- Stops dust from passing round the filter of a small vacuum cleaner.
- Chamber in which it seals: 110.3 mm wide and 82.4 mm long inside. Front corners have a radius of 6.1 mm, rear corners 1.2 mm.
- Filter frame: a flange over the chamber, and below it a skirt 4 mm high that stands 2.2 mm inside the chamber's walls all round. The seal stays on the frame.
- The frame is pushed in and lifted out by hand at each cleaning, so it must not need force.
- Pressure across it: up to about 900 Pa. Dry dust and hair.
- 50,000 a year.

With only 900 Pa to hold and walls that are moulded, not machined, a soft foam ring is enough and follows small errors. It is die-cut from 3 mm sheet, so the outline costs nothing extra and needs no mould.

The gap between skirt and wall is 2.2 mm. The ring is 3 mm wide and so is squeezed by 0.8 mm, about a quarter: enough to touch everywhere, little enough to slide in by hand. Outside it measures 111.9 × 84.0 mm. Its corners follow the chamber's, with 6.9 mm at the front and 2 mm at the rear, so the squeeze stays even there.

At 3 mm thick it is shorter than the 4 mm skirt, which backs it over its whole height. It is glued under the flange and comes out with the frame.

The model, in CadQuery:

```python
"""Filter seal. A foam ring round the frame's skirt, squeezed against the four walls of the dirt chamber."""

import math
import cadquery as cq

DRAFT = 0.6
COVE = 1.2
BIN_X = 57
BIN_Y = (-61.5, 33)
BIN_R = 8
BIN_Z = 15
BIN_WALL = 2.3
BIN_COLLAR_Z = 56.5
PARTITION_Y = 23.5
FILTER_SEAL_T = 3
FILTER_SEAL_W = 3
FILTER_SEAL_SQUEEZE = 0.8
LEAN = math.tan(math.radians(DRAFT))
BIN_SPREAD = (BIN_COLLAR_Z - BIN_Z) * LEAN
BIN_ROOM, PARTITION_FACE = BIN_SPREAD - BIN_WALL, PARTITION_Y - 0.7  # the dirt chamber's walls, at the filter's seal


def chamber(margin):
    """The dirt chamber's plan at the filter's seal, as thick as the seal."""
    x, front, rear, radius = BIN_X + BIN_ROOM + margin, BIN_Y[0] - BIN_ROOM - margin, PARTITION_FACE + margin, BIN_R + BIN_ROOM + margin
    cove = max(COVE + margin, 0.5)
    return (
        cq.Workplane("XY")
        .center(0, (front + rear) / 2)
        .rect(2 * x, rear - front)
        .extrude(FILTER_SEAL_T)
        .edges("|Z and <Y")
        .fillet(radius)
        .edges("|Z and >Y")
        .fillet(cove)
    )


seal = chamber(FILTER_SEAL_SQUEEZE).cut(chamber(FILTER_SEAL_SQUEEZE - FILTER_SEAL_W))

result = seal
```
